- Keeps eight motor coils off the stator's iron at the front and shapes their ends. Heights run forward from the stack's front face.
- Stator: 23.45 mm long, eight poles 4 mm wide. The slots lie between octagons 27.3 mm across flats facing the slots and 38.2 mm across flats facing the poles, with 1.2 mm corner radii and 1.4 mm mouths. A second insulator enters from the rear, so half the depth is available.
- Coils: 25 turns of two 0.44 mm wires round each pole, wound tight; their ends build up 3.6 mm. Slot space is short.
- A 0.8 mm thick winding nozzle passes through mouths and slots.
- Cap over it: octagonal pocket, 39.2 mm across flats at the stack, closing in at 3° a side, 5.7 mm deep.
- Rotor bore: 25.1 mm, to stay clear.
- 12 V, copper at about 80 °C, flame-retardant.
- Quantity: 300,000 a year.

One moulding in PA6 V0 does the whole job: slot liners, end saddles and the walls that hold the coils in. Slot space is short, so the liners are only 0.7 mm thick. They are 11.5 mm long, just under half the stack. Both liner faces lean 0.5° the same way, so the wall stays even, the tool opens straight and the liners wedge in at their roots.

Over each pole's end the wire turns on a 0.9 mm saddle with 0.8 mm edges. A 0.44 mm wire strains 0.22/1.02 = 22% there; a sharper edge would strain it more.

Tip flanges, 5.1 mm high and 8.6 mm wide, keep the turns away from the rotor. Their inner face is 13.4 mm from the axis, 0.85 mm outside the bore. The outer rim is 4.5 mm high. Both stand above or level with the 4.5 mm top of the coils and clear the cap.

The part in CadQuery (millimetres):

```python
"""Front insulator."""

import math

import cadquery as cq

POLES = 8
YOKE_R, SHOE_R, POLE_W, SLOT_MOUTH, SLOT_R = 19.1, 13.65, 4, 1.4, 1.2  # slots between two octagons
POLE_PITCH = 360 / POLES
MOULD_DRAFT = 0.5
WALL, LINER_L = 0.7, 11.5  # slot liners of even wall, the thinnest that the mould fills; they wedge in at their roots
SADDLE_T, SADDLE_R = 0.9, 0.8  # the wire turns over each pole's end on a rounded saddle
FLANGE_R, FLANGE_T, FLANGE_W, FLANGE_H = 13.4, 0.85, 8.6, 5.1
RIM_T, RIM_H = 0.8, 4.5
RIM_R, SADDLE_W = YOKE_R - WALL, POLE_W + 2 * WALL
HALF_PITCH = math.radians(POLE_PITCH / 2)


def octagon(apothem, corner_r):
    """An octagon with a flat across each pole and rounded corners."""
    return (
        cq.Sketch()
        .regularPolygon(apothem / math.cos(HALF_PITCH), POLES, POLE_PITCH / 2)
        .vertices()
        .fillet(corner_r)
    )


def slot(lining):
    """The winding slot on +x, inside a lining of this thickness, narrowing by the draft."""
    yoke, shoe, side = YOKE_R - lining, SHOE_R + lining, POLE_W / 2 + lining
    sin, cos = math.sin(HALF_PITCH), math.cos(HALF_PITCH)
    shoe_y = (shoe * sin - side) / cos
    yoke_x, yoke_y = yoke * cos + side * sin, yoke * sin - side * cos
    room = (
        cq.Sketch()
        .polygon([
            (shoe, -shoe_y),
            (yoke_x, -yoke_y),
            (yoke / cos, 0),
            (yoke_x, yoke_y),
            (shoe, shoe_y),
            (shoe, -shoe_y),
        ])
        .vertices()
        .fillet(SLOT_R - lining)
    )
    return cq.Workplane("XY").placeSketch(room).extrude(-LINER_L, taper=MOULD_DRAFT)


rim = (
    cq.Workplane("XY")
    .placeSketch(octagon(RIM_R + RIM_T, SLOT_R - WALL + RIM_T))
    .extrude(RIM_H, taper=MOULD_DRAFT)
    .cut(
        cq.Workplane("XY")
        .placeSketch(octagon(RIM_R, SLOT_R - WALL))
        .extrude(RIM_H, taper=-MOULD_DRAFT)
    )
)

# tip flanges
flange_draft = FLANGE_H * math.tan(math.radians(MOULD_DRAFT))
flange_ring = (
    cq.Workplane("YZ")
    .polyline([
        (FLANGE_R, 0),
        (FLANGE_R + FLANGE_T, 0),
        (FLANGE_R + FLANGE_T - flange_draft, FLANGE_H),
        (FLANGE_R + flange_draft, FLANGE_H),
    ])
    .close()
    .revolve(360, (0, 0, 0), (0, 1, 0))
)
flange = (
    cq.Workplane("XY")
    .center(FLANGE_R, 0)
    .rect(3 * FLANGE_T, FLANGE_W)
    .extrude(FLANGE_H, taper=MOULD_DRAFT)
    .intersect(flange_ring)
)

# the coil's seat on one pole's end, from tip flange to rim
saddle = (
    cq.Workplane("XY", origin=(FLANGE_R + FLANGE_T / 3, 0, 0))
    .box(RIM_R - FLANGE_R, SADDLE_W, SADDLE_T, centered=(False, True, False))
    .edges("|X and >Z")
    .fillet(SADDLE_R)
)

# slot liners, which end just short of the stack's middle
mouth = (
    cq.Workplane("XY")
    .center(SHOE_R, 0)
    .rect(POLE_W, SLOT_MOUTH)
    .extrude(-LINER_L, taper=MOULD_DRAFT)
)
liner = (
    slot(0)
    .cut(slot(WALL))
    .cut(mouth)
    .rotate((0, 0, 0), (0, 0, 1), POLE_PITCH / 2)
)

insulator = rim
for i in range(POLES):
    for feature in (flange, saddle, liner):
        insulator = insulator.union(feature.rotate((0, 0, 0), (0, 0, 1), i * POLE_PITCH))

result = insulator
```
